The fixed side of a motor's holding brake is needed 20,000 times a year: a plate that a friction disc is pressed against with 373 N. Taking the rubbing face as datum, the disc's lining covers 58 to 68 mm diameter and its 46.6 mm boss turns inside the plate, reaching 2.5 mm forward; three 6 mm spacers end on the same plane at 37.5 mm radius, 120 degrees apart, each clamped by an M3 countersunk screw from the front. A wiring board lies 5.8 mm ahead and its soldered coil ends, at 39.8 mm radius, 5.2 mm ahead, the housing is 90 mm across, a lead guard at 35 mm radius spans 94 degrees between two of the screws, 13 degrees from each, and the plate takes up to 4.1 N m.

Between its three screws the plate must bridge the disc's pressure without touching the wiring board. A flat ring with three ears does this, blanked from mild steel S235 and ground on both faces so that the lining beds evenly.

The ring is 68 mm outside, to back the whole lining, and 48 mm inside, 0.7 mm clear of the turning boss. It is 2.8 mm thick. Taken as straight beams about 61 mm long, fixed at the ears, with 124 N spread over each, the 10 x 2.8 mm section bends at about 50 MPa. The front face stays 3 mm from the board, and 2.4 mm from the soldered coil ends that the ears reach over.

The ears have 5.5 mm radius, enough to hold the 6.8 mm countersinks and small enough to pass the lead guard. Fillets of 2 mm blend them into the ring. The screw heads sink flush into the front face. Their 3.4 mm holes need only little play, since the cones centre the plate.

CAD program (CadQuery, mm):

```python
"""Counter plate. Its front face, with the countersinks, is at z = 0; the disc rubs on the face at z = 2.8."""

import math
import cadquery as cq

BRAKE_R = 37.5
PLATE_T = 2.8
PLATE_D = 68
PLATE_BORE = 48
EAR_R = 5.5
PLATE_HOLE, PLATE_SINK = 3.4, 6.8
SPACERS = 3
SPACER_ANGLE = 30


def in_ear_corner(edge):
    c = edge.Center()
    return abs(math.hypot(c.x, c.y) - PLATE_D / 2) < 0.01 and abs(c.y) > 1


blank = (
    cq.Workplane("XY")
    .circle(PLATE_D / 2)
    .extrude(PLATE_T)
    .polarArray(BRAKE_R - EAR_R, SPACER_ANGLE, 360, SPACERS)
    .slot2D(4 * EAR_R, 2 * EAR_R)
    .extrude(PLATE_T)
    .edges("|Z")
    .filter(in_ear_corner)
    .fillet(2)
)
plate = blank.cut(cq.Workplane("XY").circle(PLATE_BORE / 2).extrude(PLATE_T))

front = cq.Workplane(cq.Plane(origin=(0, 0, 0), xDir=(-1, 0, 0), normal=(0, 0, -1)))
plate = (
    plate.copyWorkplane(front)
    .polarArray(BRAKE_R, SPACER_ANGLE, 360, SPACERS)
    .cskHole(PLATE_HOLE, PLATE_SINK, 90)
)

result = plate
```
